- Holds the eight spring contacts of an RJ45 jack at their feet, and closes the jack's rear.
- Datum: jack's front, board's top, centre; y back, z up (mm).
- Jack body: rear face y 17.5; opening 9.2 wide, up to z 13.5. Side grooves from y 17.5 to 12.1 are 11.25 wide and 0.95 high at the rear, centred at z 1.35, and taper 0.5° a face.
- Contacts enter from above. Their feet are 0.5 thick, 0.46 wide up to z 0.9 and 0.64 above, with barbs 0.8 wide at z 1.4.
- Foot positions: x 3.57, 1.53, -0.51 at y 13.2; x ±2.55 at y 14.6; x 0.51, -1.53, -3.57 at y 16.
- The springs' arches fill the space up to z 12 and back to y 16.3.
- It passes through soldering; plastics here must be V-0.
- 480,000 a year.

The feet must stay on the board's hole pattern through soldering, and the holes are fine, so this is a moulding in glass-filled PBT, V-0.

The base is 9 mm wide and 1.8 mm high, from y 12.1 to the jack's rear face. A key on each side, 11.2 mm over both and 0.9 mm high, runs in the grooves. These taper to about 11.16 x 0.86 mm at their front end, so the keys go in freely and wedge over the last stretch; no clip is needed.

Each hole is stepped: 0.46 mm wide up to z 0.9 and 0.64 mm above. The contact's shoulder lands on the step, which sets its height, and its 0.8 mm barbs bite 0.08 mm into each side above.

A wall 1 mm thick rises at the rear to z 13.4. It closes the opening behind the arches. The mould parts under the keys, where the steps of the holes lie, so both halves pull straight.

CAD program (OpenSCAD, mm):

```openscad
// Contact carrier.

$fn = 96;

DRAFT = 0.5;
JACK_REAR = 17.5;
CARRIER_W = 9;
CARRIER_H = 1.8;
CARRIER_Y = 12.1;
CARRIER_WALL = [1, 13.4];  // thickness, top
KEYS = [11.2, CARRIER_H / 2];
KEY_Z = CARRIER_H / 2;
CONTACT_PITCH = 1.02;
CONTACT_W = 0.46;
CONTACT_T = 0.5;
PINS = [for (k = [0:7]) (3.5 - k) * CONTACT_PITCH];
// Rows of the contacts' tails
LONG = 13.2;
MIDDLE = 14.6;
SHORT = 16;
KINDS = [LONG, MIDDLE, LONG, SHORT, LONG, SHORT, MIDDLE, SHORT];
TAILS = [for (k = [0:7]) [PINS[k], KINDS[k]]];
ARCH_W = 0.64;

wall_t = CARRIER_WALL[0];
wall_h = CARRIER_WALL[1];
depth = JACK_REAR - CARRIER_Y;
eps = 0.01;

module base() {
    translate([-CARRIER_W / 2, CARRIER_Y, 0])
        cube([CARRIER_W, depth, CARRIER_H]);
}

module keys() {
    translate([-KEYS[0] / 2, CARRIER_Y, KEY_Z])
        cube([KEYS[0], depth, KEYS[1]]);
}

module wall() {
    rise = wall_h - CARRIER_H;
    inset = rise * tan(DRAFT);
    translate([0, JACK_REAR - wall_t / 2, CARRIER_H])
        linear_extrude(height = rise,
                       scale = [1 - 2 * inset / CARRIER_W, 1 - 2 * inset / wall_t])
            square([CARRIER_W, wall_t], center = true);
}

// Stepped holes, into which the contacts are stitched down to their shoulders
module holes() {
    for (tail = TAILS, step = [[-eps, CONTACT_W], [KEY_Z, ARCH_W]])
        translate([tail[0], tail[1], step[0]])
            linear_extrude(height = CARRIER_H)
                square([step[1], CONTACT_T], center = true);
}

difference() {
    union() {
        base();
        keys();
        wall();
    }
    holes();
}
```
